- Bottom of an electrical enclosure on a machine frame; all field cables enter through it.
- Datum: the enclosure's front left outer corner, x right, y back. Outside it measures 363 x 504, with walls of 1.5 mm 316L bent at 1.5 inside radius.
- Frame tubes lie under it at x −3 to 35 and 341 to 379. They have M5 threads at x 26 and 350, y 62 and 442.
- 26 cables come up within x 82 to 122 and y 78 to 335. A plate of 90 x 380, centred on (101, 238), closes round them over a rubber seal. Its M4 screws are driven from inside, at x ±36 and y ±57.3 and ±172 from that centre.
- A door stay's block stands at (354, 386.5).
- The full enclosure is estimated at 29 kg: 29 × 9.81 / 4 = 71 N per frame screw.
- 25 a year, indoors, dry.

Flatness matters most here, because a thin rubber seal has to close on this sheet. I therefore leave it without bends: a flat blank of 360 x 501 in 2 mm 316L, laser cut and welded inside the walls. Its R2 corners clear the walls' 1.5 mm bends.

All the cables share one round-ended slot, 54 wide and 314 long. It clears every cable by at least 6 mm, so none rubs on a steel edge, and the plate above can hold them one by one.

Eight 5.4 mm holes round the slot take M4 clinch nuts from below. The plate's screws then need no spanner under the floor, where the cables hang. Between slot and nut holes 6.3 mm of steel remains.

Four 5.5 mm holes match the frame's M5 threads. They lie near the walls, directly over the tubes, so the enclosure's weight does not bend the sheet between them.

The part in CadQuery (millimetres):

```python
"""Box floor."""

import cadquery as cq

CLEAR = {3: 3.4, 4: 4.5, 5: 5.5, 6: 6.6, 8: 9, 10: 11, 12: 12.5, 16: 16.5, 22: 22.3}  # holes for screws and panel threads
CLINCH_HOLE = {4: 5.4, 6: 8.7}
SHEET = 1.5
STOUT = 2
WIDTH = 914
HOOD_W = 532
TUBE = 38
MID = TUBE / 2
TOP_RAIL_X = (HOOD_W + MID, WIDTH - MID)
BOX_X = 535
BOX_Y = 378
BOX_W = 363
BOX_L = 504
BOX_BOLT_Y, BOX_BOLT_IN = (440, 820), 10
BOX_WAY, BOX_SLOT = (101, 212), (260, 54)  # the cables' slot: its middle; between the centres of its round ends, and its width
GLAND_PLATE_AT = (101, 238)
GLAND_SCREWS = (72, 344)


def grid(across, along=None, about=(0, 0)):
    """The corners of a screw pattern."""
    return [(about[0] + i * across / 2, about[1] + j * (along or across) / 2) for i in (-1, 1) for j in (-1, 1)]


GLAND_BOLTS = grid(*GLAND_SCREWS) + grid(GLAND_SCREWS[0], GLAND_SCREWS[1] / 3)
BOX_BOLTS = [(x, y) for x in (TOP_RAIL_X[0] + BOX_BOLT_IN, TOP_RAIL_X[1] - BOX_BOLT_IN) for y in BOX_BOLT_Y]


floor = (
    cq.Workplane("XY", origin=(BOX_W / 2, BOX_L / 2, 0))
    .rect(BOX_W - 2 * SHEET, BOX_L - 2 * SHEET)
    .extrude(STOUT)
    .edges("|Z")
    .fillet(2)
    .faces(">Z")
    .workplane(origin=(0, 0, 0))
    .pushPoints([(x - BOX_X, y - BOX_Y) for x, y in BOX_BOLTS])
    .hole(CLEAR[5])
    .pushPoints([(x + GLAND_PLATE_AT[0], y + GLAND_PLATE_AT[1]) for x, y in GLAND_BOLTS])
    .hole(CLINCH_HOLE[4])
    .pushPoints([BOX_WAY])
    .slot2D(BOX_SLOT[0] + BOX_SLOT[1], BOX_SLOT[1], 90)
    .cutThruAll()
)

result = floor
```
